We need the floor of a round pit furnace, 40 a year. It closes the bottom of the body and carries the insulation, about 7 kN/m².

Take the furnace axis as datum. The shell stands on the floor: 1,900 outside diameter, 5 thick, of mild steel. Below lies a base ring, 1,896 outside and 10 thick, with four beams 60 wide that run in the 0° direction. Their centrelines are 160 and 480 to each side of the axis. The floor is fixed to all of these.

Ten upright rods of 10 diameter hold the insulation. They stand on a radius of 850, every 36°, the first at 192°, and are held at their feet by this part. The underside must stay flat on the beams. It is warm and dry there, in a concrete pit.

The widest unsupported strip lies between an outer beam and the base ring, 428 across. At 7 kN/m², 8 mm plate sees 0.007 × 428² / 8 = 160 N mm per mm of width, or 15 MPa, and sags about 0.3 mm. S235 is ample and welds easily.

The disc is 1,910 across. That leaves a 5 mm ledge outside the shell for the fillet weld. The shell stands almost directly over the base ring, so its load goes straight down instead of bending the plate.

Ten 10.2 holes locate the rods on their 850 radius, so nobody has to mark them out. The rods can end flush with the underside, which keeps it flat on the beams; two of the holes lie right over beams.

The outline and all the holes are profile-cut in one setting. No machining follows, only paint after welding.

The model, in CadQuery:

```python
"""Floor plate."""

import cadquery as cq

FLOOR_R, FLOOR_T = 955, 8
BOX_ANGLE = 192
SECTORS = 10
TIE_R = 850
TIE_D = 10

result = (
    cq.Workplane("XY")
    .circle(FLOOR_R)
    .extrude(FLOOR_T)
    .faces(">Z")
    .workplane(origin=(0, 0, FLOOR_T))
    .polarArray(TIE_R, BOX_ANGLE, 360, SECTORS)
    .hole(TIE_D + 0.2)
)
```
